- Closes a battery box that one person lifts off a crawler by hand, and keeps the pack down.
- Datum: the middle of the box's rim.
- Box: steel, 337 × 257 inside. The lid sits level with the rim.
- Screws: M4, from outside through both long walls, at -144, 0 and 144 along, 11 below the rim. Nobody can reach behind them once the lid is on.
- Charge gauge: snaps into the top, body 22 × 46, its middle 139 toward the rear; suits a 2 mm sheet.
- Pack: its top is 6.5 below the rim. Two foam strips on the lid press on it with about 80 N in all.
- Rain and sun; the pack itself is sealed.
- 200 a year.

Someone carries this box, so I choose aluminium: about 0.5 kg, where the same lid in steel would weigh three times that. It is 2 mm 5052, which bends without cracking and suits the gauge's snaps.

The screws come through the long walls, so the lid needs something upright to meet them. I fold down a 20 mm lip along each long side and press three M4 clinch nuts into it, 11 below the top. The nuts stay with the lid and nobody has to reach inside.

The lid is 256 wide, 1 less than the box's inside. At the full 257, paint on lid and box, about 0.08 on each of four faces, would make it 0.3 tight, before any error in the bends. At 256, 0.34 a side is left for the bends after painting, and the screws pull the box's thin walls flat to the lips. Lengthwise it is 336, with 0.5 of play at each end; paint takes 0.16 of that, which leaves 0.34 for the box's bends. Play of 0.3 would leave them only 0.14. Under 80 N from the foam the top bows about 1 mm, which leaves the strips lightly squeezed.

The gauge's opening is 22.4 × 46.4. The laser cuts the blank, two bends shape it, and the nuts' holes are drilled after bending. It is powder coated.

CAD program (build123d, mm):

```python
"""Battery lid. z is down."""

from build123d import *

CLINCH = {4: (5.4, 7.9, 2), 5: (6.4, 8.7, 2), 6: (8.7, 11, 4)}  # self-clinching nuts: hole, body, height
BAT_X0 = 226
BAT_L = 340
BAT_W = 260
BAT_T = 1.5
LID_T = 2
LID_LIP = 20
LID_PLAY = 1  # in the box, along and across; paint takes 0.32 of it, the rest is for the bends
BAT_X = BAT_X0 + BAT_L / 2
LID_SCREWS, LID_SCREW_DOWN = (-144, 0, 144), 11
GAUGE_X, GAUGE_CUT = 257, (22, 46)
BOTTOM = (Align.CENTER, Align.CENTER, Align.MIN)
OUT = (0, 1, 0)
UP = (0, 0, 1)


def flange(root, outward, up, width, height, t, r, wing=0):
    """A flange bent square from a sheet's edge. root: the middle of the edge, on the outside; wing: its overhang at both ends."""
    with BuildPart(mode=Mode.PRIVATE) as bent:
        side = Plane(root, x_dir=outward, z_dir=Vector(outward).cross(Vector(up)))
        with BuildSketch(side):
            with Locations((0, r + t)):
                Circle(r + t)
                Circle(r, mode=Mode.SUBTRACT)
            Rectangle(r + t, r + t, align=Align.MIN, mode=Mode.INTERSECT)
            with Locations((r, r + t)):
                Rectangle(t, height - r - t, align=Align.MIN)
        extrude(amount=width / 2, both=True)
        if wing:
            with BuildSketch(side):
                with Locations((r, r + 2 * t)):
                    Rectangle(t, height - r - 2 * t, align=Align.MIN)
            extrude(amount=width / 2 + wing, both=True)
    return bent.part


def drilling(d, mouth, way, depth):
    """What a drill takes out."""
    return Solid.make_cylinder(d / 2, depth, Plane(mouth, z_dir=way))


length, width, bend = BAT_L - 2 * BAT_T - LID_PLAY, BAT_W - 2 * BAT_T - LID_PLAY, 2 * LID_T
with BuildPart() as lid:
    Box(length, width - 2 * bend, LID_T, align=BOTTOM)
    for k in (-1, 1):
        add(flange((0, k * (width / 2 - bend), 0), (0, k, 0), UP, length - 16, LID_LIP, LID_T, LID_T))
    for x in LID_SCREWS:
        add(drilling(CLINCH[4][0], (x, -width / 2, LID_SCREW_DOWN), OUT, width), mode=Mode.SUBTRACT)
    with Locations((GAUGE_X - BAT_X, 0)):
        Box(GAUGE_CUT[0] + 0.4, GAUGE_CUT[1] + 0.4, LID_T, align=BOTTOM, mode=Mode.SUBTRACT)

result = lid.part
```
